When a robot base drives under a standing locker cabinet, something beneath the cabinet has to centre the two. On the base, two parallel metal troughs leave a gap of 127.8 mm between them and end at x = ±219 mm. Their rims reach to 45.3 mm below the cabinet's underside, and low ears at their ends to 57.8 mm below it. Four M6 spacers hang from the cabinet and end 45 mm below it; docked, they stand at x = -150 and -10, y = ±44. The gap passes over the part from its +x end. The base may arrive 19 mm off centre and must end within 3 mm, stopping at the right depth. The cabinet weighs up to 87 kg on casters. One per robot, 200 a year.

Between spacers at 45 mm and ears at 57.8 mm there is room for a plate, not for a deep rail. I use 9.53 mm acetal: it slides on painted metal without grease, engages the rims by 9 mm and clears the ears by 3.

The body is 122 mm wide, which leaves 2.9 mm a side. Its nose narrows over 100 mm to 30 mm, with flanks at about 25°, so that at 19 mm off centre the tip still enters easily. A large R60 at each shoulder softens the change. Behind it, some 230 mm of straight flank turns the base parallel. Two ears at the tail, 156 mm across, meet the trough ends and stop the run, 3 mm beyond the docked place.

The outline is routed from sheet, with no tool to pay for; a laser would melt and taper the flanks, and acetal gives off formaldehyde under it. Four M6 holes are countersunk from below, so no head catches on the ears.

The model, in CadQuery:

```python
"""Docking keel. z = 0 is its top face, 45 below the cabinet's underside; x and y are those of the docked base."""

import cadquery as cq

LINER_T = 1.52
BAR_T = 9.53
CLEAR = {3: 3.4, 4: 4.5, 5: 5.5, 6: 6.6, 8: 9, 12: 13}
SINK = {4: 9, 6: 13.4}  # countersinks for ISO 10642
BEAM_W = 76.2
BEAM_L = 426
CAP_T = 3
SLOT_GAP = 1.5
KEEL_HALF = 61
KEEL_NOSE = (20, 120)
KEEL_TIP = 15
KEEL_EAR = (12, 78)
KEEL_SCREWS = [(x, s * 44) for s in (-1, 1) for x in (-150, -10)]

BEAM_SLOT = (BEAM_L + 2 * (CAP_T + SLOT_GAP + LINER_T), BEAM_W + 2 * (SLOT_GAP + LINER_T))

(shoulder, tip), (long, wide), stop = KEEL_NOSE, KEEL_EAR, -BEAM_SLOT[0] / 2 - 3
half = [(tip, KEEL_TIP), (shoulder, KEEL_HALF), (stop, KEEL_HALF), (stop, wide), (stop - long, wide)]
radii = [10, 60, 2, 3, 6]

part = cq.Workplane("XY").polyline([*half, *((x, -y) for x, y in half[::-1])]).close().extrude(-BAR_T)
for (x, y), r in zip(half, radii):
    for s in (-1, 1):
        part = part.edges(cq.selectors.NearestToPointSelector((x, s * y, -BAR_T / 2))).fillet(r)

result = (
    part.faces("<Z")
    .workplane(origin=(0, 0, -BAR_T))
    .pushPoints([(x, -y) for x, y in KEEL_SCREWS])
    .cskHole(CLEAR[6], SINK[6], 90)
)
```
